A slotted air cylinder's piston has a metal yoke in its middle and one of these at each end. Datum: bore axis and the yoke's end face, outward positive.

- Barrel: 25 mm bore, aluminium, -30 to 80 °C.
- Thrust into the yoke: 393 N at 8 bar. Side load in the bore: 79 N.
- Yoke: bore 14.2 mm; a 3 mm cross pin at -10 mm, for retention.
- Rests on the cap at 29 mm; air must then still reach the whole face.
- A fixed tube, 10 mm across, enters to -1.5 mm; floating cushion seal 10 x 15 x 2.8 mm.
- Piston seal: 25 x 19 x 3.25 mm.
- The slot's sealing strip rises in a smooth arc from 10.7 mm above the axis at the yoke's face, and must be pressed home, 12.44 mm above the axis, by 14 mm.
- Two 4 x 8 mm rod magnets for switches beside the barrel.
- 20,000 a year.

It must slide, seal, steer a strip and hold magnets, which suits one acetal moulding. Faces that need accuracy are turned afterwards: bearing band, both seal grooves and the collar.

The collar pushes directly on the yoke's end face. The cross pin passes through a slot 0.4 mm longer than it is high, so it only retains and never carries thrust. The band is 24.65 mm across. Its 0.35 mm of clearance exceeds the roughly 0.13 mm by which acetal outgrows the barrel at 80 °C.

The body is hollow to 11.3 mm and runs 2 mm past the tube's tip, with a 2 mm partition behind. On top, a thin web forms the ramp that lifts the sealing strip back to its seat. The magnets lie in side pockets whose rims are melted over them.

A 0.5 mm stop ring with four gaps meets the cap, so air reaches the whole face for the return stroke.

The part in FreeCAD (millimetres):

```python
"""Piston end. x runs outward from the yoke's middle, so the yoke's end face is at x = 42; the bore axis lies at y = 0, z = 28."""

import math

import FreeCAD as App
import Part
from FreeCAD import Vector

BORE = 25
END_TO_CARRIAGE = 100  # the cylinder's end face to the yoke's middle, at either end of the stroke
AXIS_Z = 28  # piston axis
CAP_L = 23
SPIGOT_L = 6
SEAL_WAVE = (-6.4, 18, 38)  # rise, half the level part, length of each ramp
PISTON_HALF = END_TO_CARRIAGE - CAP_L - SPIGOT_L
STOP_H, STOP_D, STOP_BORE, STOP_GAP = 0.5, 23.2, 16, 3
FLANGE_D, FLANGE_T = 24.2, 3
PISTON_GROOVE_D, PISTON_GROOVE_W = 19, 3.7
BAND_D, BAND_W = 24.65, 3.8  # still free in the smallest bore at 80 degrees C
FLANGE_X = PISTON_HALF - STOP_H - FLANGE_T
BAND_X = FLANGE_X - PISTON_GROOVE_W - BAND_W
STEM_D, STEM_X, PARTITION, CUSHION_BORE = 14, 36.5, 2, 11
CUSHION_MOUTH_D, CUSHION_GROOVE_D, CUSHION_GROOVE_X, CUSHION_GROOVE_W = 12.5, 15.6, 66, 3.15
COLLAR_T, COLLAR_TOP, WEB_T = 2.5, 35.4, 2.4
BLADE_X, BLADE_T, BLADE_ZS = 27.5, 3.6, (21.5, 32.5)
LIFT_Z = AXIS_Z + BORE / 2 - 0.06  # crest of the ramp that presses the sealing strip home
PIN_X = 32
PIN_D = 3
PIN_PLAY = 0.2
PIN_FLOAT = 0.4
MAGNET_D, MAGNET_L, MAGNET_X, MAGNET_Y, MAGNET_PLAY, MAGNET_WALL = 4, 8, 52, 9.2, 0.08, 1.2  # rods, poled along the stroke as the switches sense it
STAKE_Y, STAKE_T, STAKE_LIP = MAGNET_Y + MAGNET_D / 2, 0.4, 0.6  # the pocket's rim is heat-staked over each magnet
YOKE_HALF = 42
SIDES = (-1, 1)
X = Vector(1, 0, 0)
Y = Vector(0, 1, 0)


def outline(corners, r=0):
    """A closed outline through corners (u, v) or (u, v, radius); r rounds those that name no radius."""
    points = [Vector(c[0], c[1], 0) for c in corners]
    turns = []
    for i, corner in enumerate(corners):
        point = points[i]
        radius = corner[2] if len(corner) > 2 else r
        if not radius:
            turns.append((point,))
            continue
        back = (points[i - 1] - point).normalize()
        ahead = (points[(i + 1) % len(points)] - point).normalize()
        half = back.getAngle(ahead) / 2
        reach = radius / math.tan(half)
        middle = point + (back + ahead).normalize() * (radius / math.sin(half) - radius)
        turns.append((point + back * reach, middle, point + ahead * reach))
    edges = []
    for i, turn in enumerate(turns):
        edges.append(Part.makeLine(turns[i - 1][-1], turn[0]))
        if len(turn) == 3:
            edges.append(Part.Arc(*turn).toShape())
    return Part.Face(Part.Wire(edges))


def across(x):
    """The plane square to the barrel at x; its coordinates are y and z."""
    return App.Placement(Vector(x, 0, 0), App.Rotation(Vector(1, 1, 1), 120))


def lengthwise(y):
    """The upright plane along the barrel at y; its coordinates are x and z."""
    return App.Placement(Vector(0, y, 0), App.Rotation(X, 90))


def plate(face, thickness):
    """An upright plate along the barrel, centred on y = 0."""
    return face.transformed(lengthwise(thickness / 2).toMatrix()).extrude(Y * -thickness)


def rod(start, way, d, length, draft=0):
    """A round from start along way, which narrows by its draft."""
    if draft:
        return Part.makeCone(d / 2, d / 2 - length * math.tan(math.radians(draft)), length, Vector(*start), way)
    return Part.makeCylinder(d / 2, length, Vector(*start), way)


def magnet_outline(y, grow, r=0):
    """A magnet as seen from the side, larger by grow all round."""
    u, v = MAGNET_L / 2 + grow, MAGNET_D / 2 + grow
    face = outline([(MAGNET_X - u, AXIS_Z - v), (MAGNET_X + u, AXIS_Z - v), (MAGNET_X + u, AXIS_Z + v), (MAGNET_X - u, AXIS_Z + v)], r)
    return face.transformed(lengthwise(y).toMatrix())


def keel_outline(keel):
    """The keel's outline in x and z, topped by the end of the strip's wave."""
    rise, level, ramp = SEAL_WAVE
    left, right, crest = YOKE_HALF + 1, BAND_X + 1, level + ramp
    bend = (ramp ** 2 + rise ** 2) / (4 * abs(rise))

    def on_ramp(x):
        return Vector(x, LIFT_Z - bend + math.sqrt(bend ** 2 - (crest - x) ** 2), 0)

    top = AXIS_Z + keel
    bevel = 2.5 * (LIFT_Z - top) / (LIFT_Z + 0.1 - top)
    arc = Part.Arc(on_ramp(left), on_ramp((left + crest) / 2), on_ramp(crest)).toShape()
    rest = Part.makePolygon([
        on_ramp(crest),
        Vector(right - bevel, LIFT_Z, 0),
        Vector(right, top, 0),
        Vector(right, AXIS_Z - keel, 0),
        Vector(left, AXIS_Z - keel, 0),
        on_ramp(left),
    ])
    return Part.Face(Part.Wire([arc] + rest.Edges))


def pin_slot():
    """The cross pin's slot in x and z."""
    r = (PIN_D + PIN_PLAY) / 2
    x0, x1 = PIN_X, PIN_X + PIN_FLOAT
    a, b = Vector(x0, AXIS_Z - r, 0), Vector(x1, AXIS_Z - r, 0)
    c, d = Vector(x1, AXIS_Z + r, 0), Vector(x0, AXIS_Z + r, 0)
    return Part.Face(Part.Wire([
        Part.makeLine(a, b),
        Part.Arc(b, Vector(x1 + r, AXIS_Z, 0), c).toShape(),
        Part.makeLine(c, d),
        Part.Arc(d, Vector(x0 - r, AXIS_Z, 0), a).toShape(),
    ]))


def piston_end_body(stock=0, rim=0):
    """The moulding, split along y = 0. stock stands on collar, band and seal groove until they are turned, rim on the magnets' bosses until they are staked."""
    face, groove, lean = FLANGE_X + FLANGE_T, BAND_X + BAND_W, 0.2
    stem, band, root, flange = STEM_D / 2, BAND_D / 2 + stock, PISTON_GROOVE_D / 2 + stock, FLANGE_D / 2
    profile = [(STEM_X, 0), (STEM_X, stem - 0.4), (STEM_X + 0.4, stem), (YOKE_HALF - 1.5 * stock, stem), (YOKE_HALF - stock, flange), (YOKE_HALF + COLLAR_T - lean, flange), (YOKE_HALF + COLLAR_T, stem, 0.8),
               (BAND_X, stem, 0.8), (BAND_X + lean, band), (groove + stock / 2, band), (groove + stock, root), (FLANGE_X - stock, root), (FLANGE_X - stock / 2, flange),
               (face - 0.5, flange), (face, flange - 0.5), (face, 0)]
    axis = Vector(0, 0, AXIS_Z)
    body = outline(profile).translated(axis).revolve(axis, X, 360)
    relief = outline([(0, COLLAR_TOP), (BORE, COLLAR_TOP - 1), (0, 2 * AXIS_Z), (-BORE, COLLAR_TOP - 1)])  # the strip passes over the collar
    body = body.cut(relief.transformed(across(YOKE_HALF - 1).toMatrix()).extrude(X * (2 * COLLAR_T)))

    # keel, and the ramp that lifts the strip back into its seat
    body = body.fuse(plate(keel_outline(flange - 0.2), WEB_T)).removeSplitter()

    # blade for the cross pin
    blade = outline([(BLADE_X, BLADE_ZS[0], 2), (STEM_X + 1, BLADE_ZS[0]), (STEM_X + 1, BLADE_ZS[1]), (BLADE_X, BLADE_ZS[1], 2)])
    body = body.fuse(plate(blade, BLADE_T).cut(plate(pin_slot(), BLADE_T))).removeSplitter()

    for side in SIDES:
        top = STAKE_Y + STAKE_T + rim
        grow = MAGNET_PLAY + MAGNET_WALL
        taper = (top - stem / 2) * math.tan(math.radians(1))
        boss = Part.makeLoft([
            magnet_outline(side * stem / 2, grow, MAGNET_WALL).OuterWire,
            magnet_outline(side * top, grow - taper, MAGNET_WALL - taper).OuterWire,
        ], True, True)
        body = body.fuse(boss).removeSplitter()
        bed = side * (MAGNET_Y + MAGNET_PLAY)
        body = body.cut(rod((MAGNET_X - MAGNET_L / 2 - MAGNET_PLAY, bed, AXIS_Z), X, MAGNET_D + 2 * MAGNET_PLAY, MAGNET_L + 2 * MAGNET_PLAY))
        body = body.cut(magnet_outline(bed, MAGNET_PLAY).extrude(Y * (side * MAGNET_D)))

    # stop ring; by its gaps air reaches the whole face when the piston rests on the cap
    ring = rod((face, 0, AXIS_Z), X, STOP_D, STOP_H).cut(rod((face, 0, AXIS_Z), X, STOP_BORE, STOP_H))
    ring = ring.cut(Part.makeBox(STOP_H, STOP_GAP, BORE, Vector(face, -STOP_GAP / 2, AXIS_Z - BORE / 2)))
    ring = ring.cut(Part.makeBox(STOP_H, BORE, STOP_GAP, Vector(face, -BORE / 2, AXIS_Z - STOP_GAP / 2)))
    body = body.fuse(ring).removeSplitter()
    return body.cut(rod((face, 0, AXIS_Z), -X, CUSHION_BORE + 0.3, face - STEM_X - PARTITION, 0.5))


def piston_end_turned(rim=0):
    piston = piston_end_body(rim=rim)
    piston = piston.cut(rod((CUSHION_GROOVE_X, 0, AXIS_Z), X, CUSHION_GROOVE_D, CUSHION_GROOVE_W))
    return piston.cut(rod((CUSHION_GROOVE_X, 0, AXIS_Z), X, CUSHION_MOUTH_D, PISTON_HALF - CUSHION_GROOVE_X))


piston = piston_end_turned()
for side in SIDES:
    piston = piston.fuse(magnet_outline(side * STAKE_Y, MAGNET_PLAY).extrude(Y * (side * STAKE_T))).removeSplitter()
    piston = piston.cut(magnet_outline(side * STAKE_Y, -STAKE_LIP).extrude(Y * (side * STAKE_T)))

result = piston.removeSplitter()
Part.show(result)
```
